Needed: the body of a 24 V brake magnet, 20,000 a year. It pulls a steel armature, 48 mm across, over a 0.2 mm gap against six springs that press 133 N together.

Datum: pole face and axis; depths run rearward; 0° is the lead direction, and angles run counterclockwise seen from the back.

- The back lies at depth 15, flat on an aluminium wall in a 48.1 mm recess. Three M3 screws come through that wall at 21 mm radius, 45°/165°/285°, and a 2 mm dowel sets the angle at 240°.
- Coil: 25.2 × 36.8 × 10.5 mm.
- Springs: 4 mm outside, 10.2 mm long when pressing.
- Three M2 screws arrive from the front at radius 21, 60°/180°/300°, reaching 5.1 deep. They carry the brake's 1.75 N m.
- A 12 mm shaft turns in the middle.
- At 0°, a 12.8 × 4.4 mm plug and its leads pass at radius 21.6, and the coil's 6 × 3.2 mm plug stands radially from radius 16.

Flux has to go down one pole, across a floor and up the other, so the body is a pot. I press it from soft iron powder and sinter it: the coil groove and lead notch come from the tools. Holes are drilled and tapped afterwards, and both faces ground.

The groove runs from 25 to 37 mm diameter and is 11 mm deep, so the coil sits 0.5 mm below the poles. The 4 mm floor has 2π × 12.5 × 4 = 314 mm² where the flux enters it, close to the inner pole's 358 mm².

Six spring pockets, 4.2 mm wide and 10 mm deep, go into the outer pole at 21.25 mm radius. They leave only 0.65 mm of iron on each side, which is the price of a 48 mm body.

The notch is 14 mm wide with its floor at 16 mm. It opens the groove, so the coil's leads come out there. A 13 mm bore clears the shaft by 0.5 mm.

The model, in build123d:

```python
"""Magnet body."""

from math import cos, radians, sin, tan
from build123d import *

TAP_DRILL = {2: 1.6, 2.5: 2.05, 3: 2.5, 5: 4.2}
DOWEL_D = 2
BRAKE_D = 48
BRAKE_PCD = 42
LEAD_NOTCH_W = 14
LEAD_NOTCH_R = 2
YOKE_NOTCH = 16
YOKE_L = 15
YOKE_BORE = 13
GROOVE_IN = 25
GROOVE_OUT = 37
GROOVE_L = 11
YOKE_THREAD_L, YOKE_DRILL_L, YOKE_DOWEL_IN, YOKE_DOWEL_ANGLE = 6, 7.2, 4, 240
SPRINGS = 6
SPRING_PCD, SPRING_POCKET_D, SPRING_POCKET_L = (GROOVE_OUT + BRAKE_D) / 2, 4.2, 10
BOLT_ANGLES, GUIDE_ANGLES = (45, 165, 285), (60, 180, 300)
SPRING_ANGLES = [30 + 360 / SPRINGS * k for k in range(SPRINGS)]


def polar(radius, angle):
    return radius * cos(radians(angle)), radius * sin(radians(angle))


BOLTS = [polar(BRAKE_PCD / 2, a) for a in BOLT_ANGLES]
GUIDES = [polar(BRAKE_PCD / 2, a) for a in GUIDE_ANGLES]
SPRING_SEATS = [polar(SPRING_PCD / 2, a) for a in SPRING_ANGLES]
YOKE_DOWEL = polar(BRAKE_PCD / 2, YOKE_DOWEL_ANGLE)
ON_Z = (Align.CENTER, Align.CENTER, Align.MIN)


def half_section(*corners):
    """A section to revolve about z. A corner is (diameter, z), with "C" or "R" and a size for a chamfer or fillet."""
    with BuildSketch() as section:
        Polygon(*[(d / 2, z) for d, z, *_ in corners], align=None)
        for d, z, *edge in corners:
            if edge:
                {"C": chamfer, "R": fillet}[edge[0]](section.vertices().sort_by_distance((d / 2, z, 0))[0], edge[1])
    return Plane.XZ * section.sketch


def drill_holes(places, d, depth, thread=None, thread_l=0):
    """Blind holes with a drill's point, down the -z of each place; a thread is drawn at its major diameter."""
    mouth = [(thread, 0), (thread, -thread_l), (d, -thread_l)] if thread else [(d, 0)]
    with BuildPart() as hole:
        revolve(half_section((0, 0), *mouth, (d, -depth), (0, -depth - d / 2 / tan(radians(70)))), Axis.Z)
    return [place * hole.part for place in places]


def from_front(points, z):
    return [Location((x, y, z), (180, 0, 0)) for x, y in points]


def from_rear(points, z):
    return [Location((x, y, z)) for x, y in points]


def flat_ring(outside, bore, thickness):
    with BuildPart() as ring:
        with BuildSketch():
            Circle(outside / 2)
            Circle(bore / 2, mode=Mode.SUBTRACT)
        extrude(amount=thickness)
    return ring.part


def brake_ring(outside, bore, floor):
    """A ring of the brake, with the notch for the leads."""
    with BuildSketch() as ring:
        Circle(outside / 2)
        Circle(bore / 2, mode=Mode.SUBTRACT)
        with Locations((floor, 0)):
            RectangleRounded(BRAKE_D / 2, LEAD_NOTCH_W, LEAD_NOTCH_R, align=(Align.MIN, Align.CENTER), mode=Mode.SUBTRACT)
    return ring.sketch


with BuildPart() as yoke:
    extrude(brake_ring(BRAKE_D, YOKE_BORE, YOKE_NOTCH), YOKE_L)
    add(flat_ring(GROOVE_OUT, GROOVE_IN, GROOVE_L), mode=Mode.SUBTRACT)
    with Locations(*SPRING_SEATS):
        Cylinder(SPRING_POCKET_D / 2, SPRING_POCKET_L, align=ON_Z, mode=Mode.SUBTRACT)
    add(drill_holes(from_front(GUIDES, 0), TAP_DRILL[2], YOKE_DRILL_L, 2, YOKE_THREAD_L), mode=Mode.SUBTRACT)
    add(drill_holes(from_rear(BOLTS, YOKE_L), TAP_DRILL[3], YOKE_DRILL_L, 3, YOKE_THREAD_L), mode=Mode.SUBTRACT)
    add(drill_holes(from_rear([YOKE_DOWEL], YOKE_L), DOWEL_D - 0.1, YOKE_DOWEL_IN + 1, DOWEL_D, YOKE_DOWEL_IN), mode=Mode.SUBTRACT)

result = yoke.part
```
